Main shell of a toy car's gear motor, 80,000 a year. Datum: output axis at x 0, y 0; z outboard.

- Motor: axis at y 26.5, front face z 38, 25 mm long, 20 mm can with flats 15 mm apart in y, nose boss 6 x 1.6 mm. It enters from inboard, gives 2.9 mN m.
- Two gear pins, 1.5 x 16 mm, at (-4.3, 16.9) and (4.3, 11.75), ending at z 48.6. Gears up to 21 mm across lie between z 36.5 and 46.3.
- Output axle: 4 mm, from z 25, with a 6 mm collar from z 30 and its gear's hub, 10 mm across, from z 31.2.
- Lid at z 46: three 2 mm screws at (10.5, 19.8), (-10.5, 8), (9.3, -10.4), reaching z 38. It carries the outboard ends of both pins and, in a bush, the axle, which runs on outboard to the wheel.
- Cover at z 11: two at (±10, 15), reaching z 18. A 5.2 mm cable neck leaves upwards in this seam.
- A plug's cup, 14.6 mm outside, 12.5 inside, with two notches 2.2 mm wide along x that must set its angle, is welded on the axis at z 22; a 15.6 mm coupler continues inboard.

Greased gears, frequent drops.

As much as possible of what sets the gear centres should be in one piece. So this housing holds the bores for the motor's nose (6.04 mm), both pins (1.52 mm) and the axle (4.08 mm). The lid holds the outboard ends of the pins and the axle's outboard bearing, so its bores must match these. Polycarbonate takes the drops and moulds accurately enough for that. But many greases crack it where it is under stress, as round the screws, so the gears need a grease that its maker clears for polycarbonate.

The shape is an L. A block holds the motor, and a leg reaches down to the output and starts at z 22. The block's underside is at y 11, which leaves 3.2 mm over the coupler.

A 1.5 mm bulkhead from z 38 to 39.5 parts motor from gears, so each side can be moulded and assembled from its own end. The lid's pilot at (10.5, 19.8) runs through it, and the screw plugs the hole. The pins sit in blind holes 7 and 3.8 mm deep. Ribs 7 mm long lie over and under the can's flats and take the motor's torque. Their play is 0.02 mm at the bulkhead; draft widens it to 0.14 mm under the can and 0.26 mm over it at their free ends, so they bear near their roots.

Walls are 1.6 mm round the gears and 1.5 to 2.05 mm round the motor, the flutes leave at least 1.1 mm, and the main inside corners have R0.8. A low spigot centres the plug's cup and two lugs set its angle. The screws cut their threads in pilots that taper from 1.75 mm to just under 1.6 mm, and the two long lid bosses are cored from outside to avoid thick plastic. Slides form the shallow flutes and the cable's collar.

CAD program (CadQuery, mm):

```python
"""Motor housing. A bulkhead parts the motor from the gears. The bores for the motor's nose and for the inboard ends of both pins and the axle are all in this piece; the lid holds the pins' outboard ends and the axle's outboard bearing."""

import math
import cadquery as cq

DRAFT = 0.6
WALL = 1.5
PLAY = 0.1
LEAD = 0.3
COVE = 0.8
EYE_THICK = 7
PEG_R = 5.6
FINGER_ROOT = 2.7
LIP = 3.2
CUP_R = 7.3
CUP_BORE_R = 6.25
CUP_HEIGHT = EYE_THICK - LIP
LUG_WIDTH, LUG_HEIGHT, LUG_DRAFT = 2.2, 1.2, 10  # two lugs in each seat clock the peg for welding
CASE_HALF, CASE_TOP, CASE_BOTTOM, CASE_STEP, CASE_CHAMFER, CASE_WALL = 14, 36.5, -14.5, 11, 4, 1.6
CASE_IN = 0.2
CASE_LEG = 22
CASE_SEAM = 46
LID_TOP = 50
CASE_ROUND = 3
FLUTES, FLUTE_PITCH, FLUTE_WIDTH, FLUTE_DEPTH, FLUTE_FIRST = 12, 3.5, 1.2, 0.4, 4
RELIEF_AT = 11
RELIEF_COLLAR = 1.2
RELIEF_NECK_R = 2.6
COVER_SEAM = RELIEF_AT  # it lies in a flute and parts the relief's collar
COVER_SCREWS, COVER_SCREW_SEAT = ((-10, 15), (10, 15)), COVER_SEAM - 3
MOTOR_AT, MOTOR_FACE, MOTOR_RIBS = 26.5, 38, 7
CAN_FLATS = 15
NOSE_D = 6
MOTOR_PLAY = 0.02
MODULE = 0.5
SHIFT = 0.35
ADDENDUM = 0.95
PINION_TEETH, WHEEL_TEETH, SMALL_TEETH, OUTPUT_TEETH = 12, 30, 10, 40  # 30 to 1
GEAR_STEP = 3.2
FIRST_GEAR_Z = 43.3
FIRST_GEAR_X = -4.3
SMALL_FACE, GEAR_HUB_R, GEAR_END_PLAY = 3.6, 1.8, 0.2
PIN_D, PIN_LENGTH, PIN_TOP = 1.5, 16, 48.6
PIN_PLAY, BEARING_PLAY = 0.01, 0.04  # on the radius; with all of it taken up, the last mesh keeps a contact ratio of 1.2
OUTPUT_FOOT = 25
AXLE_D = 4
AXLE_JOURNAL = 5
LID_SCREWS = ((10.5, 19.8), (-10.5, 8), (9.3, -10.4))
SCREW_LENGTH = 10
PILOT_D = 1.75
BOSS_R = 2
LID_SCREW_SEAT = LID_TOP - 2


def meet(a, to_a, b, to_b):
    """The point at those distances from a and b, left of the line from a to b."""
    span = math.dist(a, b)
    along = (to_a**2 - to_b**2 + span**2) / (2 * span)
    off = math.sqrt(to_a**2 - along**2)
    ux, uy = (b[0] - a[0]) / span, (b[1] - a[1]) / span
    return (a[0] + along * ux - off * uy, a[1] + along * uy + off * ux)


def centres(*teeth):
    return MODULE * sum(teeth) / 2


FIRST_GEAR = (FIRST_GEAR_X, MOTOR_AT - math.sqrt(centres(PINION_TEETH, WHEEL_TEETH) ** 2 - FIRST_GEAR_X**2))
SECOND_GEAR = meet(FIRST_GEAR, centres(SMALL_TEETH, WHEEL_TEETH), (0, 0), centres(SMALL_TEETH, OUTPUT_TEETH))
SECOND_GEAR_Z = FIRST_GEAR_Z - GEAR_STEP
BULKHEAD_TOP = FIRST_GEAR_Z - SMALL_FACE - GEAR_END_PLAY


def slab(width, length, *places):
    return cq.Workplane("XY").pushPoints(places).rect(width, length)


def discs(radius, *places):
    return cq.Workplane("XY").pushPoints(places).circle(radius)


def profile(points, plane="XY"):
    """A closed outline through (u, v) or (u, v, corner radius)."""
    corners = []
    for before, here, after in zip(points[-1:] + points[:-1], points, points[1:] + points[:1]):
        at, radius = cq.Vector(here[:2]), here[2] if len(here) == 3 else 0
        if not radius:
            corners.append((at,))
            continue
        back, on = (cq.Vector(before[:2]) - at).normalized(), (cq.Vector(after[:2]) - at).normalized()
        half = back.getAngle(on) / 2
        reach = radius / math.tan(half)
        corners.append((at + back * reach, at + (back + on).normalized() * (radius / math.sin(half) - radius), at + on * reach))
    start = corners[-1][-1]
    outline = cq.Workplane(plane).moveTo(start.x, start.y)
    for corner in corners:
        outline = outline.lineTo(corner[0].x, corner[0].y)
        if len(corner) == 3:
            outline = outline.threePointArc(corner[1], corner[2])
    return outline.close()


def raised(outline, start, end, draft=DRAFT):
    """Extrudes an outline from one height to another; it narrows on the way by the draft."""
    prism = outline.extrude(abs(end - start), taper=draft)
    if end < start:
        prism = prism.mirror("XY")
    return prism.translate((0, 0, start))


def pocket(outline, mouth, floor):
    """A drafted room whose floor is rounded into its walls."""
    return raised(outline, mouth, floor).faces(">Z" if floor > mouth else "<Z").edges().fillet(COVE)


def lead_in(radius, place, z, way):
    """The chamfer at the mouth of a hole that runs that way from z."""
    return raised(discs(radius + LEAD, place), z, z + way * LEAD, 45)


def lugs(inner, outer):
    """The two lugs that clock a peg, between those radii."""
    middle = (inner + outer) / 2
    return slab(outer - inner, LUG_WIDTH, (-middle, 0), (middle, 0))


def case_outline(inset=0, leg=False):
    """The unit's section; with leg, only the part under the step."""
    x, top, low, cut = CASE_HALF - inset, CASE_TOP - inset, CASE_BOTTOM + inset, CASE_CHAMFER - 0.6 * inset
    step = CASE_STEP + case_face(CASE_LEG)
    upper = [(x, step), (-x, step)] if leg else [(x, top - cut), (x - cut, top), (cut - x, top), (-x, top - cut)]
    lower = [(-x, low + cut), (cut - x, low), (x - cut, low), (x, low + cut)]
    return profile([(*corner, CASE_ROUND - inset) for corner in upper + lower])


def case_body():
    """The L of the case: a block for the motor and a leg for the gears."""
    body = raised(case_outline(), CASE_SEAM, CASE_IN).faces("<Z").edges().chamfer(1.2)
    lean = CASE_LEG * math.sin(math.radians(DRAFT)) * 1.1
    corner = [(CASE_STEP, CASE_LEG, 0.5), (CASE_STEP + lean, -1), (2 * CASE_BOTTOM, -1), (2 * CASE_BOTTOM, CASE_LEG)]
    return body.cut(profile(corner, "YZ").extrude(2 * CASE_HALF, both=True))


def case_face(z):
    """How far the outside of the housing has come in at z."""
    return (CASE_SEAM - z) * math.tan(math.radians(DRAFT))


def case_outside():
    """Housing and cover as one solid, with the flutes and the relief's collar."""
    collar = cq.Workplane("ZX", origin=(0, CASE_TOP - 1, RELIEF_AT)).circle(RELIEF_NECK_R + 1.5).extrude(1 + RELIEF_COLLAR)
    neck = cq.Workplane("ZX", origin=(0, CASE_TOP - 3, RELIEF_AT)).circle(RELIEF_NECK_R).extrude(6)
    case = case_body().union(collar).cut(neck)
    for z in (FLUTE_FIRST + k * FLUTE_PITCH for k in range(FLUTES)):
        low, high = (CASE_STEP + 2 if z < CASE_LEG + 1 else CASE_BOTTOM + CASE_CHAMFER + 1), CASE_TOP - CASE_CHAMFER - 1
        flute = cq.Workplane("XY").box(1, high - low, FLUTE_WIDTH).edges("|X").fillet(0.5)
        for side in (-1, 1):
            case = case.cut(flute.translate((side * (CASE_HALF - case_face(z) - FLUTE_DEPTH + 0.5), (low + high) / 2, z)))
    return case


MOTOR_ROOM_INSET = CASE_WALL + 0.25
SECOND_GEAR_ROOM_R = MODULE * (SMALL_TEETH / 2 + ADDENDUM + SHIFT) + 0.7
SECOND_GEAR_FLOOR = SECOND_GEAR_Z - SMALL_FACE - GEAR_END_PLAY
PIN_FLOOR = PIN_TOP - PIN_LENGTH - PLAY
COVER_PILOT_END = COVER_SCREW_SEAT + SCREW_LENGTH + 1


def block_room(inset, boss):
    """The section inside the motor's block, whose lower corners are filled round the cover's screws."""
    x, top, cut, corner = CASE_HALF - inset, CASE_TOP - inset, CASE_CHAMFER - 0.6 * inset, CASE_ROUND - inset
    boss_x, boss_y = COVER_SCREWS[1][0] - boss, COVER_SCREWS[1][1] + boss
    side = [(boss_x, CASE_STEP + inset, corner), (boss_x, boss_y, boss), (x, boss_y, corner), (x, top - cut, corner), (x - cut, top, corner)]
    return profile(side + [(-u, v, radius) for u, v, radius in reversed(side)])


def motor_room():
    """Open to the cover. Ribs over and under the can's flats take its torque."""
    ribs_end, flat = MOTOR_FACE - MOTOR_RIBS, CAN_FLATS / 2 + MOTOR_PLAY
    return (
        pocket(block_room(MOTOR_ROOM_INSET, BOSS_R), COVER_SEAM, MOTOR_FACE)
        .cut(raised(discs(SECOND_GEAR_ROOM_R + WALL, SECOND_GEAR), MOTOR_FACE, SECOND_GEAR_FLOOR - WALL))
        .cut(raised(discs(MOTOR_AT - flat - FIRST_GEAR[1], FIRST_GEAR, SECOND_GEAR), MOTOR_FACE, ribs_end, 1))
        .cut(raised(slab(1.4, 7, (SECOND_GEAR[0], MOTOR_AT - flat - 3.5)), MOTOR_FACE, ribs_end, 1))
        .cut(raised(slab(1.8, 2, (-5, MOTOR_AT + flat + 1), (5, MOTOR_AT + flat + 1)), MOTOR_FACE, ribs_end, 2))
    )


def gear_room():
    """Open to the lid. It ends at the leg's floor and, over the motor, at the bulkhead."""
    floor = CASE_LEG + CASE_WALL
    room = (
        pocket(case_outline(CASE_WALL), CASE_SEAM, BULKHEAD_TOP)
        .union(pocket(case_outline(CASE_WALL, leg=True), CASE_SEAM, floor))
        .cut(raised(discs(GEAR_HUB_R + 0.3, SECOND_GEAR), floor, SECOND_GEAR_FLOOR))
        .union(raised(discs(SECOND_GEAR_ROOM_R, SECOND_GEAR), BULKHEAD_TOP, SECOND_GEAR_FLOOR))
        .cut(raised(discs(AXLE_D / 2 + CASE_WALL, (0, 0)), floor, OUTPUT_FOOT + AXLE_JOURNAL - GEAR_END_PLAY))
    )
    for x, y in LID_SCREWS:
        room = room.cut(raised(discs(BOSS_R + case_face(floor), (x, y)), floor, CASE_SEAM))
        room = room.cut(raised(slab(4, 2 * BOSS_R - 1 + 2 * case_face(floor), (x + math.copysign(2, x), y)), floor, CASE_SEAM))
    room = room.cut(raised(slab(3, 4, (LID_SCREWS[2][0], LID_SCREWS[2][1] - 2)), floor, CASE_SEAM))
    return room.union(raised(discs(1.25, *COVER_SCREWS), BULKHEAD_TOP, COVER_PILOT_END + WALL))  # they core the corner blocks


housing = (
    case_outside()
    .cut(cq.Workplane("XY").box(100, 100, 2 * COVER_SEAM))
    .cut(motor_room())
    .cut(gear_room())
)
spigot = cq.Workplane("XY").circle(CUP_BORE_R - 0.03).circle(CUP_BORE_R - 1.2)
housing = housing.union(raised(spigot, CASE_LEG, CASE_LEG - CUP_HEIGHT + FINGER_ROOT, 0))  # spigot for the peg's cup
housing = housing.union(raised(lugs(PEG_R, CUP_R), CASE_LEG, CASE_LEG - LUG_HEIGHT + PLAY, LUG_DRAFT))
for radius, place, mouth, end in (
        (NOSE_D / 2 + MOTOR_PLAY, (0, MOTOR_AT), MOTOR_FACE, BULKHEAD_TOP),
        (PIN_D / 2 + PIN_PLAY, FIRST_GEAR, BULKHEAD_TOP, PIN_FLOOR),
        (PIN_D / 2 + PIN_PLAY, SECOND_GEAR, SECOND_GEAR_FLOOR, PIN_FLOOR),
        (AXLE_D / 2 + BEARING_PLAY, (0, 0), OUTPUT_FOOT + AXLE_JOURNAL - GEAR_END_PLAY, OUTPUT_FOOT - 0.5)):
    housing = housing.cut(raised(discs(radius, place), mouth, end, 0))
    housing = housing.cut(lead_in(radius, place, mouth, math.copysign(1, end - mouth)))
housing = (
    housing
    .cut(raised(discs(PILOT_D / 2, *LID_SCREWS), CASE_SEAM, LID_SCREW_SEAT - SCREW_LENGTH - 1))
    .cut(raised(discs(PILOT_D / 2, *COVER_SCREWS), COVER_SEAM, COVER_PILOT_END))
    .cut(raised(discs(1.15, *LID_SCREWS[1:]), CASE_LEG - 1, LID_SCREW_SEAT - SCREW_LENGTH - 2.5))  # the long bosses are cored from outside
)

result = housing
```
